This part is the bone of the free lower leg in a life-size poseable display figure. It joins the sole to the knee.

- It stands square on a 6 mm steel sole plate and never comes off it. The plate's top is the datum, z = 0.
- A steel knee socket enters its upper end with a spigot 20.7 mm in diameter and 40 mm long. The socket's flange must seat at z = 417 mm.
- The spigot has a 5 mm cross hole, front to back, 30 mm below the flange, for a spring pin. The spigot is also bonded in.
- The knee can load it with 50 N m of fore-and-aft bending.

- It is hidden, and used indoors.
- Three are needed a year.

A stock tube already has the bore that the spigot needs, so I saw one to length instead of boring a bar. A 25 x 2 mm tube has a 21 mm bore, which leaves 0.3 mm on the 20.7 mm spigot for the adhesive. It must be seamless precision tube: the bead inside common welded tube can fill that gap and stop the spigot. Its length is 417 mm, so the flange seats on its end.

The 5 mm hole goes through both walls at z = 387, in line with the spigot's. It runs front to back, so it cuts the most stressed fibres. There the section modulus falls from 770 to about 560 mm³, and 50 N m gives 90 MPa. Mild steel yields at 235, so S235 is enough, and it welds readily to the sole plate. Paint after welding protects it indoors; the top 40 mm of the bore is masked and stays bare for the adhesive.

The model, in FreeCAD:

```python
"""Shin tube."""

import FreeCAD as App
import Part
from FreeCAD import Vector

KNEE_Z = 495
BASE_T = 8
PLATE_T = 6
PAD_H = 1
BASE_TOP = PAD_H + BASE_T
LIMB_GAP = 63  # from the knee's axis down to the tube's top end
CROSS_PIN_D = 5
CROSS_PIN_IN = 30
TUBE_D = 25
TUBE_WALL = 2
SHIN_TOP = KNEE_Z - LIMB_GAP
SHIN_TUBE_L = SHIN_TOP - BASE_TOP - PLATE_T


def pinned_tube(length, *pins):
    tube = Part.makeCylinder(TUBE_D / 2, length)
    tube = tube.cut(Part.makeCylinder(TUBE_D / 2 - TUBE_WALL, length))
    for z in pins:
        tube = tube.cut(
            Part.makeCylinder(CROSS_PIN_D / 2, 2 * TUBE_D, Vector(0, -TUBE_D, z), Vector(0, 1, 0))
        )
    return tube


result = pinned_tube(SHIN_TUBE_L, SHIN_TUBE_L - CROSS_PIN_IN)
Part.show(result)
```
